A drummer tightens a rod clamp with this part, using bare fingers and 1.5 to 3 N m. It grips a steel M6 stud for good: from its inner face, 14 mm of shank lie inside it, then a knurled head 9 mm across and 4 mm high. That inner face stands 5.5 mm from a steel bracket wall with a 6.6 mm hole when the clamp is open, and acts as the stop when there is no rod. The stud's axis runs 24.5 mm above the underside of the drum pad, which may lie on a table. Production is 60,000 a year.

Fingers set the span. With wings 36 mm across, 3 N m is a pair of forces of about 100 N, 30 mm apart, which a hand can give. An 18 mm reach from the axis also turns freely above a table.

I mould it over the stud in glass-filled polyamide (PA6-GF30), so the plastic fills the knurl and no pin or glue is needed. A hub of 13 mm diameter and 11 mm length comes first: it meets the bracket as the stop and keeps the wings, and the fingers, away from the steel.

Solid wings would sink and cool slowly. Pockets from the outer end leave flanks of about 2 mm, and a third pocket stops 2 mm above the stud's head. The wings draft by 1 degree both ways from a parting line at mid-length. Their ends are crowned by 3 mm and the edges rounded 1.5 mm for the fingers.

CAD program (CadQuery, mm):

```python
"""Wing handle."""

from math import asin, cos, radians, sin, tan
import cadquery as cq

DRAFT, RIB_DRAFT = 1, 0.5  # degrees
STEEL_T = 2.5
BRACKET_X = 153
NUT_T = 6
JAW_X = BRACKET_X - STEEL_T - NUT_T  # the stud's inner end, when the clamp is open
HANDLE_X, HANDLE_L, HUB_D, HUB_L = 158.5, 29.5, 13, 11
WING_SPAN = 36
WING_D = 15
WING_TIP_D = 5.5
WING_CROWN = 3
WING_PARTING, WING_WALL = (HUB_L + HANDLE_L) / 2, 2
STUD_D = 6
STUD_L = 28
STUD_HEAD_D = 9
STUD_HEAD_H = 4
STUD_POINT = 0.6


def lean(height, angle=DRAFT):
    return height * tan(radians(angle))


def cone(r0, r1, z0, z1):
    """A cone along z, of radius r0 at z0 and r1 at z1."""
    return cq.Workplane(
        obj=cq.Solid.makeCone(r0, r1, abs(z1 - z0), cq.Vector(0, 0, z0), cq.Vector(0, 0, z1 - z0))
    )


def peg(d, z0, z1, angle=DRAFT):
    """A drafted boss or core pin, d across at z0 and wider toward z1."""
    return cone(d / 2, d / 2 + lean(abs(z1 - z0), angle), z0, z1)


def rhombus(plane, r, tip_r, tip_y):
    """A rounded rhombus round a circle r and two smaller ones at +-tip_y."""
    flank = asin((r - tip_r) / tip_y)
    x, y = r * cos(flank), r * sin(flank)
    tx, ty = tip_r * cos(flank), tip_y + tip_r * sin(flank)
    return (
        plane.moveTo(x, -y)
        .threePointArc((r, 0), (x, y))
        .lineTo(tx, ty)
        .threePointArc((0, tip_y + tip_r), (-tx, ty))
        .lineTo(-x, y)
        .threePointArc((-r, 0), (-x, -y))
        .lineTo(-tx, -ty)
        .threePointArc((0, -tip_y - tip_r), (tx, -ty))
        .close()
    )


def make_wing_stud():
    """The head's knurl, which keys it in the handle, is drawn plain."""
    head = (
        cq.Workplane("XY", origin=(0, 0, STUD_L))
        .circle(STUD_HEAD_D / 2)
        .extrude(STUD_HEAD_H)
        .edges("%CIRCLE")
        .fillet(0.4)
    )
    return (
        cq.Workplane("XY")
        .circle(STUD_D / 2)
        .extrude(STUD_L)
        .faces("<Z")
        .edges()
        .chamfer(STUD_POINT)
        .union(head)
    )


tip_y, crown_r = (WING_SPAN - WING_TIP_D) / 2, (WING_SPAN / 2) ** 2 / (2 * WING_CROWN)

# cored from the end
pockets = (
    rhombus(
        cq.Workplane("XY", origin=(0, 0, HANDLE_L)).workplane(invert=True),
        WING_D / 2 - WING_WALL,
        WING_TIP_D / 2 - WING_WALL + 0.5,
        tip_y - 2,
    )
    .extrude(HANDLE_L - HUB_L - 5, taper=RIB_DRAFT)
    .cut(peg(WING_D - 2, HANDLE_L, HUB_L + 5, RIB_DRAFT))
    .union(peg(WING_D / 2 + 1, JAW_X - HANDLE_X + STUD_L + STUD_HEAD_H + 2, HANDLE_L + 1))
)

# the wings, drafted both ways from the parting plane
handle = (
    rhombus(cq.Workplane("XY", origin=(0, 0, WING_PARTING)), WING_D / 2, WING_TIP_D / 2, tip_y)
    .extrude(HANDLE_L + 1 - WING_PARTING, taper=DRAFT)
    .mirror("XY", (0, 0, WING_PARTING), union=True)
)
for z in (HUB_L + crown_r, HANDLE_L - crown_r):  # both ends are crowned
    handle = handle.intersect(
        cq.Workplane("YZ").moveTo(0, z).circle(crown_r).extrude(WING_D, both=True)
    )
handle = handle.faces("%CYLINDER").edges().fillet(1.5)

hub = (
    cone(HUB_D / 2, HUB_D / 2 + lean(HUB_L), 0, HUB_L + 3)
    .faces("<Z")
    .edges()
    .fillet(0.8)
)

result = (
    handle.union(hub)
    .cut(pockets)
    .cut(make_wing_stud().translate((0, 0, JAW_X - HANDLE_X)))
)
```
